- Closes the open end of a slide's end block against dust and fingers; comes off whenever the belt is retensioned.
- Block face: 80 wide, 75 high, top sloping 2.5 mm down to the sides from a 46 mm level width. Corner radii: 3 mm where the slope meets the sides, 2 mm at the foot. All heights are from the foot.
- Opening to cover: 35 wide, 64 high, centred 38.5 up.
- Threads in the block: M5 at ±35 from the centreline, 12.75 and 62.25 up. Each opens to the block's side through a narrow groove, 3.3 mm wide at the surface.
- A steel cover strip lies across the top edge and is clamped just behind it.
- Nothing may stand proud of the end; the cover may add up to 8 mm to the length.
- No load beyond handling. 1,000 a year.

A flat lid is enough, but the screw heads must not stand proud. An M5 button head is 2.75 mm high, so I sink it 3 mm and keep 2 mm under it: a 5 mm plate.

The screws sit only 5 mm from the sides, and a head is 9.5 mm across. A closed recess would leave almost no wall there. The 10.5 mm recesses therefore run out through the sides, and a 3.3 mm slot behind each carries on the block's groove.

The outline copies the block's, so the cover strip lies level across the joint. Recesses and outline are milled from 6061-T6 plate held on a carrier, which the second set-up faces off. Anodising follows.

CAD program (CadQuery, mm):

```python
"""End cover. Its outer face is at x = 0. The corner screws lie in recesses that open to the sides."""

import math
import cadquery as cq

WIDTH = 80
HEIGHT = 75
CROWN = 46  # level width of the top, under the strip
SHOULDER_DROP = 2.5
SHOULDER_R = 3
FOOT_R = 2
COVER_T = 5
AXIS_Z = HEIGHT / 2
CLEAR = {3: 3.4, 4: 4.5, 5: 5.5}
BOLT_SQUARE = 49.5  # height between the lower and upper screws
LOW_Z = AXIS_Z - BOLT_SQUARE / 2
HIGH_Z = AXIS_Z + BOLT_SQUARE / 2
GROOVE_W = 3.3
CORNER_Y = 35
CORNERS = [(side * CORNER_Y, z) for side in (-1, 1) for z in (LOW_Z, HIGH_Z)]
CORNER_RECESS = (10.5, 3)


def body(length):
    """The outside that block and cover share, drawn as (y, z)."""
    half = [(WIDTH / 2, 0), (WIDTH / 2, HEIGHT - SHOULDER_DROP), (CROWN / 2, HEIGHT)]
    return (
        cq.Workplane("YZ")
        .polyline(half + [(-y, z) for y, z in half[::-1]])
        .close()
        .extrude(length)
        .edges("|X and (not <Z) and (not >Z)")
        .fillet(SHOULDER_R)
        .edges("|X and <Z")
        .fillet(FOOT_R)
    )


cover = body(COVER_T)
cover = cover.cut(
    cq.Workplane("YZ").pushPoints(CORNERS).circle(CLEAR[5] / 2).extrude(COVER_T)
)
for size, depth in ((GROOVE_W, COVER_T), CORNER_RECESS):
    slots = (
        cq.Workplane("YZ")
        .pushPoints([(math.copysign(WIDTH / 2, y), z) for y, z in CORNERS])
        .slot2D(WIDTH - 2 * CORNER_Y + size, size)
        .extrude(depth)
    )
    cover = cover.cut(slots)

result = cover
```
